We need the tube that encloses a stepper motor's stator and lines up its two end pieces. The rotor runs with only 0.1 mm of air all round, so alignment is the real job.

Take z = 0 at the mounting face. The front end piece has a shoulder at z = −4.8 and a 52.99 mm spigot reaching to −8.2. The rear one has a shoulder at −96.8 and a 53.99 mm spigot reaching to −93.8. The stator, a steel stack 53.96 mm across, is glued in from z = −13 to −89 and needs a stop at its front. Its bore is ground afterwards, with the tube held by the surfaces that take the spigots.

Four steel M3 screws pull the end pieces together with about 3.7 kN in all. The motor warms by up to 60 K. Mounting screw heads nearby limit the outside to 57.9 mm. Protection is IP55; 3,000 a year.

The tube grows with a steel stack and steel screws, so it is steel too. Over 60 K an aluminium one would grow 0.06 mm more in length than the screws and open by 0.036 mm round the stack.

It is turned from S355 tube. The outside, the stator seat and both registers are cut in one chucking, because any re-clamping error would come out of the 0.1 mm air gap.

The bore is 54 mm from the rear up to z = −13 and 53 mm from there to the front. The 0.5 mm step is the stator's stop, and the smaller bore is the front register. The outside is 56.5 mm, so the thinnest wall is 1.25 mm. The screws load its 217 mm² section with 3,700 / 217 = 17 MPa. There is no opening along the 92 mm length, so only the two spigot joints need sealant.

CAD program (FreeCAD, mm):

```python
"""Shell. The stator is glued against the step in its bore. The two registers hold it while its bore is ground, and are set on their spigots with sealant."""

import FreeCAD as App
import Part
from FreeCAD import Vector

BODY_D = 56.5
FLANGE_T = 4.8
SHELL_L = 92
SEAM_Z = -FLANGE_T - SHELL_L
LEAD_IN = 0.4
CHAMFER = 0.3
EDGE = 0.2
BEARING_W = 7
FRONT_BEARING_Z = -1
COLLAR_L = 5
IRON_FRONT = FRONT_BEARING_Z - BEARING_W - COLLAR_L
STATOR_D = 54
SHELL_STEP_D = 53


def half_section(*corners):
    """A turned piece's section through (radius, z) corners."""
    points = [Vector(r, 0, z) for r, z in corners]
    return Part.Face(Part.makePolygon(points + points[:1]))


outer, bore, step, front = BODY_D / 2, STATOR_D / 2, SHELL_STEP_D / 2, -FLANGE_T
section = half_section((outer, front), (outer, SEAM_Z + EDGE), (outer - EDGE, SEAM_Z), (bore + CHAMFER, SEAM_Z), (bore, SEAM_Z + CHAMFER),
                       (bore, IRON_FRONT), (step, IRON_FRONT), (step, front - LEAD_IN), (step + LEAD_IN, front))
shell = section.revolve(Vector(0, 0, 0), Vector(0, 0, 1), 360)

result = shell
Part.show(result)
```
